In the base joint of a robot arm, a motor drives a large toothed wheel. This hollow gear carries that wheel and passes its motion to a reducer. Heights are from the lower face of the lower bearing.

- It runs in two bearings of 60 x 78 x 10 mm, at 0 to 10 and 48 to 58 mm.
- It drives three gears of module 1.25 with 37 teeth, 61.25 mm from its axis, whose teeth lie at 11.5 to 20.5 mm.
- The wheel has a 66 mm bore and sits at 25 to 46 mm. Its teeth are 153 mm across.
- A fixed tube 50 mm thick passes through the middle.
- It turns at up to 1,250 rpm and carries 47 N m at the peak, in grease.
- 1,000 are needed a year.

The centre distance settles the teeth: 2 × 61.25 / 1.25 − 37 = 61. I make them 10 mm wide, so that they cover the mating gears.

The wheel is a separate piece. At 153 mm across and 12.5 mm from these teeth, it would stop the hob from running out. It is pressed on afterwards, with 0.06 mm of interference, against a 72 mm collar. The collar is smaller than the 73 mm root circle, so the hob clears it.

The gear is turned from tube, hobbed, case hardened and then ground on the seats of the bearings and the wheel, because hardening moves them. The bearing seats are 60.02 mm, a light press.

The 53 mm bore clears the fixed tube by 1.5 mm all round and leaves 3.5 mm of wall under the bearings.

The model, in build123d:

```python
"""Centre gear."""

import math
from typing import NamedTuple
from build123d import *

CENTRE = (0, 0)
LEAD_IN = 0.5  # chamfer on seats and spigots
BACKLASH, GEAR_EDGE, GEAR_ROOT = 0.06, 0.3, 1  # of the module, on each gear; chamfer and root radius on gear blanks


def polar(r, angle, about=CENTRE):
    return about[0] + r * math.cos(math.radians(angle)), about[1] + r * math.sin(math.radians(angle))


class Gear(NamedTuple):
    module: float
    teeth: int
    start: float
    end: float
    shift: float = 0
    backlash: float = BACKLASH


def tip_d(gear):
    return gear.module * (gear.teeth + 2 + 2 * gear.shift)


def stepped(outside, inside=(), edge=LEAD_IN, root=0):
    """A turned profile (diameter, z) from steps (diameter, from, to), with every outer corner chamfered and a root radius at high shoulders."""
    ends = lambda steps: [(d, z) for d, *span in steps for z in span]
    loop = ends(outside) + (ends(inside) or [(0, outside[0][1]), (0, outside[-1][2])])[::-1]
    profile = []
    for k, (d, z) in enumerate(loop):
        back, on = (Vector(loop[(k + step) % len(loop)][0] / 2 - d / 2, loop[(k + step) % len(loop)][1] - z) for step in (-1, 1))
        if d and on.cross(back).Z > 0 and min(back.length, on.length) > 2 * edge:
            profile += [(d + 2 * edge * arm.X / arm.length, z + edge * arm.Y / arm.length) for arm in (back, on)]
        else:
            profile.append((d, z, root) if root and k < 2 * len(outside) and abs(back.X + on.X) > 3.2 else (d, z))
    return profile


J1_SUN = Gear(1.25, 61, 11.5, 21.5)
WHEEL_SEAT, WHEEL_HUB = 66, 25
CENTRE_GEAR = ([(60.02, 0, 10), (66, 10, J1_SUN.start), (tip_d(J1_SUN), J1_SUN.start, J1_SUN.end), (72, J1_SUN.end, WHEEL_HUB),
                (WHEEL_SEAT + 0.06, WHEEL_HUB, 48), (60.02, 48, 58)], [(53, 0, 58)])


def spot(side, level, place=CENTRE):
    u, v = place[:2]
    return Vector({"X": (level, u, v), "Y": (u, level, v), "Z": (u, v, level)}[side[-1]])


def way(side):
    return spot(side, -1 if side[0] == "-" else 1)


def on(side, level, place=CENTRE, turn=0):
    """A place on a face, with z pointing out to that side."""
    return Location(Plane(spot(side, level, place), spot(side, 0, polar(1, turn)), way(side)))


def turned(profile, side="+Z", at=CENTRE):
    """A body of revolution through (diameter, level) or (diameter, level, fillet)."""
    with BuildPart() as part:
        with BuildSketch(Plane.XZ) as half:
            Polygon(*[(p[0] / 2, p[1]) for p in profile], align=None)
            for d, level, r in (p for p in profile if len(p) == 3):
                fillet(half.vertices().sort_by_distance((d / 2, level, 0))[0], r)
        revolve(axis=Axis.Z)
    return part.part.moved(on(side, 0, at, 200))


def tooth_outline(gear, z, scale=1):
    """Involute teeth of 20 degrees, the first one on +x."""
    m, count, pressure = gear.module, gear.teeth, math.radians(20)
    base, root, tip = m * count / 2 * math.cos(pressure), tip_d(gear) / 2 - 2.25 * m, tip_d(gear) / 2
    involute = lambda a: math.tan(a) - a
    half = lambda r: math.degrees((math.pi / 2 + 2 * gear.shift * math.tan(pressure) - gear.backlash) / count + involute(pressure) - involute(math.acos(min(base / r, 1))))
    point = lambda r, angle: (*polar(r * scale, angle), z)
    low, edges = max(base, root), []
    radii = (low, (2 * low + tip) / 3, tip)
    for k in range(count):
        middle = 360 * k / count
        for hand in (-1, 1):
            edges.append(Edge.make_three_point_arc(*[point(r, middle + hand * half(r)) for r in radii]))
            if low > root:
                edges.append(Edge.make_line(point(root, middle + hand * half(low)), point(low, middle + hand * half(low))))
        edges.append(Edge.make_line(point(tip, middle - half(tip)), point(tip, middle + half(tip))))
        edges.append(Edge.make_line(point(root, middle + half(low)), point(root, middle + 360 / count - half(low))))
    return Wire(edges)


def cut_teeth(gear):
    gaps = Face(Wire.make_circle(tip_d(gear) / 2 + 1, Plane.XY.offset(gear.start)), [tooth_outline(gear, gear.start)])
    extrude(gaps, amount=gear.end - gear.start, dir=(0, 0, 1), mode=Mode.SUBTRACT)


with BuildPart() as gear:
    add(turned(stepped(*CENTRE_GEAR, GEAR_EDGE, GEAR_ROOT)))
    cut_teeth(J1_SUN)

result = gear.part
```
